In a friction hinge for the lid of a hot plate, disc springs 12.5 mm across press this part against the 13 mm flange of a bronze bush that turns with the lid; the force is 370 N, at most 610 N, and the part must stay still, or the lid's motion would work the lock nut behind the springs loose. It sits on a fixed 6.95 mm journal that reaches 1.5 mm past the bush's face and must not touch the springs, and a fixed 6 mm stop pin, parallel to the journal and 16 mm from it, give or take 0.2 mm, reaches 2.9 mm past that face at full diameter. When the lid is open its rear wall lies 8 mm to one side of the line through both axes; the hinge runs above 100 °C, and two for each product make 600 a year.

The part is a thrust washer with a tail that the stop pin holds. A flat outline is enough, so it is laser cut from stainless 304, which stands the heat, and its edges are broken.

It is 2 mm thick: more than the 1.5 mm of journal, so that the springs bear on it alone, and less than the 2.9 mm of stop pin, so that the pin passes right through.

The hole for the journal is 7.2 mm. That is loose enough for the cheek to slide and lie flat on the bush as the faces wear. The other hole is a slot, 6.1 mm across and 6.5 mm along the line between the pins. It takes up the error in their spacing, yet, with the play on the journal, lets the cheek turn only about 0.6° either way.

At 610 N the bush drags it with 610 × 0.25 × 5.15 mm = 0.79 N m, or 49 N at the stop pin. A width of 13 mm backs the flange out to its rim and clears the open lid by 1.5 mm.

The part in CadQuery (millimetres):

```python
"""Hinge cheek. The stop pin keeps it from turning, so that the lid can't work the nut loose."""

import cadquery as cq

PLAY = 0.2
SEAM = 0.1
STOP_R = 16
PIN_D = 6
JOURNAL_D = 7
COLLAR_D = 13
CHEEK_T = 2

cheek = (
    cq.Workplane("XY")
    .pushPoints([(0, STOP_R / 2)])
    .slot2D(STOP_R + COLLAR_D, COLLAR_D, 90)
    .pushPoints([(0, 0)])
    .circle((JOURNAL_D + PLAY) / 2)
    .pushPoints([(0, STOP_R)])
    .slot2D(2 * PLAY + PIN_D + SEAM, PIN_D + SEAM, 90)
    .extrude(CHEEK_T)
)

result = cheek
```
